Please design the piston for a short-stroke air cylinder, double acting, 4 to 8 bar, 1,000 a year.

Bore: 32 mm, hard anodised. Two stop faces stand 12.4 mm apart, and the stroke between them is 5.0 mm. The upper stop is a ring boss, 15 mm outside; the lower one is a rim from 27.6 to 32 mm in diameter. The seal is a 28 x 2 O-ring.

Heights from the piston's lower edge: an 8.94 mm steel rod comes from above, and its end sits at 5.9. An M4 screw with a 7 mm washer clamps it from below, seated at 3.9. A spring, 24 mm outside, pushes up at the same height with 101 to 147 N. A ring magnet 29 x 25 x 2.5, for outside switches, has its middle at 1.45 and is glued in.

It carries no side load.

The two stops and the stroke leave 12.4 - 5.0 = 7.4 mm for the piston's height, and seal, magnet, spring and rod must all share it. So it is a cup: a 3.5 mm disc on top, with a skirt below round the magnet and spring.

I turn it from 6061-T6, with seal groove, both lands and rod pilot in one chucking so that they run true, then hard anodise it, as it slides on the bore. It is 31.9 mm across, with a land each side of the seal.

The groove is 28.45 mm in diameter and 2.5 wide, which squeezes the ring only about 11 per cent and keeps friction down. The magnet's recess is 29.1 mm, leaving 0.05 mm a side for glue. Behind it a 24.5 mm pocket centres the spring.

The pilot is 1.5 mm deep and leaves 2 mm of metal under the rod for the screw to clamp.

The model, in build123d:

```python
"""Piston. Origin in the edge of its skirt."""

import math
from build123d import *

DRILL_POINT = 140
LEAD = 0.3  # lead-in of fits
ROD_BORE = 9
PISTON_D, PISTON_H = 31.9, 7.4
PISTON_GROOVE_D, PISTON_GROOVE_Z, PISTON_GROOVE_W = 28.45, 3.9, 2.5  # a light squeeze
MAGNET_D = 29
MAGNET_H = 2.5
GLUE_GAP = 0.1
MAGNET_Z, POCKET_DEPTH = 0.2, 3.9  # low in the skirt, the magnet has its middle at 1.45, for the outside switches
PILOT_DEPTH = 1.5
SCREW_HOLE = 4.3
SPRING_SEAT_D = 24.5


def point(d):
    """Length of a drill's point."""
    return d / 2 / math.tan(math.radians(DRILL_POINT / 2))


def half_section(outline):
    """A sketch to revolve about z, from (diameter, z) corners."""
    with BuildSketch(Plane.XZ) as section:
        with BuildLine():
            Polyline(*[(d / 2, z) for d, z in outline], close=True)
        make_face()
    return section.sketch


def hole(*steps, mouth=0, flat=False):
    """The room of a stepped hole below z = 0, from (diameter, depth) steps; it ends in the drill's point."""
    d = steps[0][0]
    outline, top = [(0, 0)] + ([(d + 2 * mouth, 0)] if mouth else []), mouth
    for d, depth in steps:
        outline += [(d, -top), (d, -depth)]
        top = depth
    with BuildPart() as room:
        revolve(half_section(outline + [(0, -top - (0 if flat else point(d)))]), Axis.Z)
    return room.part


RECESS_D, RECESS_DEPTH = MAGNET_D + GLUE_GAP, MAGNET_Z + MAGNET_H

groove_top = PISTON_GROOVE_Z + PISTON_GROOVE_W
with BuildPart() as piston:
    revolve(half_section([
        (0, 0), (PISTON_D - 2 * LEAD, 0), (PISTON_D, LEAD),
        (PISTON_D, PISTON_GROOVE_Z), (PISTON_GROOVE_D, PISTON_GROOVE_Z), (PISTON_GROOVE_D, groove_top), (PISTON_D, groove_top),
        (PISTON_D, PISTON_H - LEAD), (PISTON_D - 2 * LEAD, PISTON_H), (0, PISTON_H),
    ]), Axis.Z)
    # Pilot for the rod, and the screw's hole
    with Locations((0, 0, PISTON_H)):
        add(hole((ROD_BORE, PILOT_DEPTH), (SCREW_HOLE, PISTON_H), mouth=LEAD), mode=Mode.SUBTRACT)
    # Recess for the magnet, and the spring's pocket behind it
    with Locations(Plane((0, 0, 0), z_dir=(0, 0, -1))):
        add(hole((RECESS_D, RECESS_DEPTH), mouth=LEAD, flat=True), mode=Mode.SUBTRACT)
    with Locations(Plane((0, 0, RECESS_DEPTH), z_dir=(0, 0, -1))):
        add(hole((SPRING_SEAT_D, POCKET_DEPTH - RECESS_DEPTH), mouth=LEAD, flat=True), mode=Mode.SUBTRACT)

result = piston.part
```
